- Joins four posts at their tops, carries an arm's column above and a control box below.
- Datum: centre of the plate, x to the right, y to the rear.
- Posts: centres at ±96, ±96 mm, M8 threads in their ends; 40 mm quarter-rounds whose outer faces form a 232 mm square with 40 mm corners.
- Box: six M4 nuts at (±99, ±56) and (±56, 99) mm.
- Column's foot: 100 mm across, with a 19.8 mm spigot 3 mm long at the centre. Three M6 screws come up from below on a 15 mm radius, at 90°, 210° and 330°.
- An M4 earth screw from below at (15, 35) mm.
- Load: 42 N·m of bending from the arm, in any direction.
- Cables and sleeves slide across the top, so nothing may stand up outside the column's foot.
- Make 300 a year.

Nothing may stand proud, so the four M8 and six M4 screws are countersunk, and the M8 heads set the thickness. A 17.9 mm countersink round a 9 mm hole is 4.5 mm deep; in 8 mm plate that leaves 3.5 mm of straight hole under the head.

Strength is then no issue. Half the arm's moment, 21 N·m, on a 150 mm width gives 21,000 / (150 × 8² / 6) = 13 MPa. I therefore use 6061 aluminium, about 1.1 kg, as steel would put three times that high on the stand.

The outline is a 232 mm square with 40 mm corners, flush with the posts. A 20 mm centre hole locates the column's spigot, and three 6.6 mm holes pass its screws. The earth thread lies under the column's foot, out of sight.

The blank is laser-cut, then drilled and countersunk. Both rims get a 0.5 mm chamfer before black anodising. Anodising insulates, so the earth thread and a 10 mm circle round it on the underside are masked and stay bare.

The model, in CadQuery:

```python
"""Top plate."""

import cadquery as cq

POST_W = 40
POST_PITCH = 192
TOP_W, TOP_T = POST_PITCH + POST_W, 8
EDGE_BREAK = 0.5  # chamfer round both faces
BOX_SCREW_OUT, BOX_SCREW_ALONG = 99, 56
BOX_SCREWS = [(x, y) for a in (-BOX_SCREW_ALONG, BOX_SCREW_ALONG) for x, y in ((-BOX_SCREW_OUT, a), (BOX_SCREW_OUT, a), (a, BOX_SCREW_OUT))]
TOP_EARTH_AT = (15, 35)
PILOT_D = 20
COLUMN_SCREW_R = 15
CLEAR = {2.5: 2.9, 3: 3.4, 4: 4.5, 5: 5.5, 6: 6.6, 8: 9}
SUNK_HEAD = {3: (6.72, 2), 4: (8.96, 2.5), 8: (17.92, 5)}  # ISO 10642: head, key
LEAD_IN = 0.3  # chamfer of a bore

plate = (
    cq.Workplane("XY")
    .box(TOP_W, TOP_W, TOP_T, centered=(True, True, False))
    .edges("|Z").fillet(POST_W)
    .faces("|Z").edges().chamfer(EDGE_BREAK)
)

plate = (
    plate.faces(">Z").workplane(origin=(0, 0, TOP_T))
    .rarray(POST_PITCH, POST_PITCH, 2, 2).cskHole(CLEAR[8], SUNK_HEAD[8][0], 90)
    .pushPoints(BOX_SCREWS).cskHole(CLEAR[4], SUNK_HEAD[4][0], 90)
    .polarArray(COLUMN_SCREW_R, 90, 360, 3).hole(CLEAR[6])
    .pushPoints([(0, 0)]).hole(PILOT_D)
)

# earth screw, covered by the arm's foot
plate = (
    plate.faces("<Z").workplane(origin=(*TOP_EARTH_AT, 0))
    .pushPoints([(0, 0)]).cskHole(4, 4 + 2 * LEAD_IN, 90)
)

result = plate
```
